- Purpose: keep the wrist's cables and air hose, six leads in all, off a fast shaft inside a robot's elbow.
- Datum: the reducer's front output face z = 0, z forward.
- The hollow shaft and its pulley have a 36 mm bore and spin at up to 2300 rpm. Screw heads on the pulley reach back to z = -76.
- The tube is held by the slower spindle in front. This has a 32 mm bore from z = 2 to 10, with a 0.5 mm chamfer at its mouth and a flat face round that at z = 2, from 33 to 48 mm across, and the tube goes in from behind.
- A fixed cable clamp stands across the axis at z = -85.5.
- The cables form a bundle 24 mm across, and twist slowly.
- No load but their rubbing; clean and dry. Make 300 a year.

The tube has to fit between a 24 mm bundle and a 36 mm spinning bore. I make it 34 mm outside and 28 inside: 1 mm clear of the shaft all round, 2 mm of room round the cables, and a 3 mm wall.

It carries almost nothing, so it is turned from 6061 aluminium. The front 8 mm steps down to 32.07 mm and presses into the spindle. The step meets the spindle's flat face and sets the depth, so that nothing has to be measured in assembly. A 0.5 mm chamfer on the step's edge would end its flat at 33 mm across, just where the spindle's begins. So this edge is left square, broken by 0.1 mm at most, which gives the step a seat at least 0.4 mm wide all round.

At the back it ends at z = -80. That is 4 mm past the pulley's screw heads, so no cable can sag onto them, and 5.5 mm short of the fixed clamp. Both ends of the bore have a 0.5 mm chamfer where the cables enter and leave.

CAD program (build123d, mm):

```python
"""J4 cable tube."""

import math
from dataclasses import dataclass
from build123d import *

LEAD_IN = 0.5  # chamfer at bores, spigots and shaft ends
PRESS = 0.07


@dataclass(frozen=True)
class StrainWave:
    """A hollow strain wave unit on its own crossed roller bearing. The flange's back is z = 0, the output looks to +z."""

    ratio: int
    flange_d: float
    flange_t: float
    body: float
    depth: float
    output_z: float
    output_d: float
    input_z: float
    input_d: float
    shaft: float
    bore: float
    flange_screws: tuple  # circle, count, thread, length
    output_screws: tuple  # circle, count, thread, length, grip
    input_screws: tuple
    ring_z: float  # of the O-ring round the body


J4_GEAR = StrainWave(50, 147, 11, 115, 32.5, 25, 97, -39.5, 54, 44, 36, (132, 12, 5, 20), (72, 12, 5, 16, 10), (45, 6, 4, 12, 7.5), 17)
J4_TUBE = (34, 32, 28, 80)  # outside, pressed end, bore, length behind z = 0
SEAL_CONE = (3, 0.8)
ADD = Mode.ADD


def corners(points):
    """For each corner (u, v) or (u, v, radius): its arc's start, middle, end and radius (+ turns left). Arcs shrink to fit their sides."""
    at = [Vector(*p[:2]) for p in points]
    sides = [q - p for p, q in zip(at, at[1:] + at[:1])]
    halves = [math.radians((-sides[k - 1]).get_angle(sides[k])) / 2 for k in range(len(at))]
    runs = [(p[2] if len(p) > 2 else 0) / math.tan(half) for p, half in zip(points, halves)]
    fits = [min(1, 0.98 * side.length / max(a + b, 1e-9)) for side, a, b in zip(sides, runs, runs[1:] + runs[:1])]
    out = []
    for k, (p, half) in enumerate(zip(at, halves)):
        a, b, run = -sides[k - 1].normalized(), sides[k].normalized(), runs[k] * min(fits[k - 1], fits[k])
        r = run * math.tan(half) if run > 1e-6 else 0
        out.append((p + a * run, p + (a + b).normalized() * (r / math.sin(half) - r) if r else p, p + b * run, math.copysign(r, b.cross(a).Z)))
    return out


def outline(points, on=Plane.XY):
    """A closed sketch through corners (u, v) or (u, v, radius)."""
    arcs = corners(list(points))
    with BuildSketch(on) as sketch:
        with BuildLine():
            for (start, middle, end, r), following in zip(arcs, arcs[1:] + arcs[:1]):
                if r:
                    ThreePointArc(start, middle, end)
                if (following[0] - end).length > 1e-6:
                    Line(end, following[0])
        make_face()
    return sketch.sketch


def turned(profile, on=Plane.XY, mode=ADD):
    """Revolves an outline of (radius, z) about the plane's normal."""
    revolve(outline(profile, Plane(on.origin, x_dir=on.x_dir, z_dir=-on.y_dir)), Axis(on.origin, on.z_dir), mode=mode)


@dataclass(frozen=True)
class Round:
    """A turned shape from z = start: steps (diameter, up to z) outside and inside, with a lead-in on every edge but a seat's."""

    start: float
    outside: tuple
    inside: tuple = ()
    lip: int = -1  # the outside step that carries a seal's lip, and starts with a cone for it
    seat: int = -1  # the outside step that ends in a seat, and keeps a square edge there

    @property
    def end(self):
        return self.outside[-1][1]

    def contour(self, way):
        """Corners (radius, z) of the outside (+1) or the inside (-1)."""
        steps = self.outside if way > 0 else self.inside or ((0, self.end),)
        radii, z, points = [-way * math.inf, *[d / 2 for d, _ in steps], -way * math.inf], self.start, []
        for k, (before, r, after, (_, to)) in enumerate(zip(radii, radii[1:], radii[2:], steps)):
            first, last = (LEAD_IN if step > 1.5 * LEAD_IN else max(step, 0) for step in (way * (r - other) if r else 0 for other in (before, after)))
            run, first = SEAL_CONE if way > 0 and k == self.lip else (first, first)
            last = 0 if way > 0 and k == self.seat else last
            points += [(r - way * first, z), (r, z + run), (r, to - last), (r - way * last, to)]
            z = to
        return [p for k, p in enumerate(points) if k == 0 or math.dist(p, points[k - 1]) > 1e-6]

    def turn(self):
        turned(self.contour(1) + self.contour(-1)[::-1])


def machine(features):
    for feature in features:
        feature.cut()


SPINDLE_WALL = J4_GEAR.output_screws[4]
J4_TUBE_SHAPE = Round(-J4_TUBE[3], ((J4_TUBE[0], 2), (J4_TUBE[1] + PRESS, SPINDLE_WALL)), ((J4_TUBE[2], SPINDLE_WALL),), seat=0)  # break the seat's edge by 0.1 at most
shape = J4_TUBE_SHAPE
holes = ()

with BuildPart() as piece:
    shape.turn()
    machine(holes)

result = piece.part
```
